- Top of a twin-wheel caster's fork, under a carrier of 3 t payload. 80 a year.
- Datum: swivel axis; y points to the wheels' side.
- Above: a kingpin with a 105 mm collar, a 40 mm pilot reaching 8 down, and four M10 threads on a 62 circle at 45°.
- A fixed bearing housing, 140 in diameter, ends 1 mm above the plate's top, so that face must be flat and clear.
- Below: two cheeks, 12 thick, with inner faces at x = ±89.5, from y = -55 to 105. They are welded on.
- Wheel axle at y = 60. The tyres' tops are 45 below the plate's underside.
- Load: 21 kN upward at the axle, while the fork swivels freely.
- Indoor floor, dust.

The plate carries the wheels' load from two cheeks to a collar between them. From a cheek's middle to the collar's edge is 43 mm, so 10.5 kN makes 0.45 kN m. Across 184 mm of 20 mm S355 that is about 37 MPa.

The load acts 60 mm from the axis, only 7.5 outside the collar's edge. From this load the four M10 screws, on average 52.5 from that edge, hold only 21 × 7.5 / 52.5 = 3 kN together. They enter from below, where their heads stay 35 mm clear of the tyres.

The outline, 227 × 184 with 15 mm corners, reaches 12 mm past the cheeks all round as a land for the fillet welds.

It is plasma cut from 22 mm plate, and the cheeks are welded on first, because their welds pull the plate out of flat. Then the top is milled to leave 20 mm, and pilot bore and bolt circle are machined in the same set-up, so that the collar seats flat and the housing keeps its 1 mm gap. The bore's mouth is chamfered for the kingpin.

The model, in FreeCAD:

```python
"""Caster plate."""

import math
import FreeCAD as App
import Part
from FreeCAD import Vector

PAD_T = 20
GUSSET_T = 12
CASTER_HUB = 86
TRAIL = 60
SHIM = 1
FORK_SHIM = 3
FORK_GAP = 2 * (CASTER_HUB + FORK_SHIM) + SHIM
KINGPIN_PCD = 62
KINGPIN_PILOT = 40
CLEAR = {3: 3.4, 4: 4.5, 5: 5.5, 6: 6.6, 8: 9, 10: 11, 12: 13.5, 16: 17.5, 20: 22, 24: 26}
LEAD_IN = 0.5
MIDDLE = [(0, 0)]


def polar(r, angle):
    return r * math.cos(math.radians(angle)), r * math.sin(math.radians(angle))


def bolt_circle(d, count, start=0):
    return [polar(d / 2, start + 360 * k / count) for k in range(count)]


def lead_in(shape, d, z, at=MIDDLE, up=True):
    """Chamfers the mouths of bores in a face at z that looks up or down."""
    inward = Vector(0, 0, -1 if up else 1)
    return shape.cut([Part.makeCone(d / 2 + LEAD_IN, d / 2, LEAD_IN, Vector(x, y, z), inward) for x, y in at])


def holes(shape, d, at):
    """Round holes through the plate."""
    return shape.cut([Part.makeCylinder(d / 2, PAD_T + 2, Vector(x, y, -1)) for x, y in at])


def span(x0, x1, y0, y1, r=0):
    """A plate by its edges, with rounded corners."""
    block = Part.makeBox(x1 - x0, y1 - y0, PAD_T, Vector(x0, y0, 0))
    if r:
        corners = [e for e in block.Edges if e.BoundBox.ZLength > PAD_T / 2]
        block = block.makeFillet(r, corners)
    return block


KINGPIN_SCREWS = bolt_circle(KINGPIN_PCD, 4, 45)
CHEEK_Y = (-55, TRAIL + 45)

plate = span(-FORK_GAP / 2 - 2 * GUSSET_T, FORK_GAP / 2 + 2 * GUSSET_T, CHEEK_Y[0] - 12, CHEEK_Y[1] + 12, 15)
plate = holes(plate, KINGPIN_PILOT, MIDDLE)
plate = holes(plate, CLEAR[10], KINGPIN_SCREWS)
plate = lead_in(plate, KINGPIN_PILOT, PAD_T)

result = plate
Part.show(result)
```
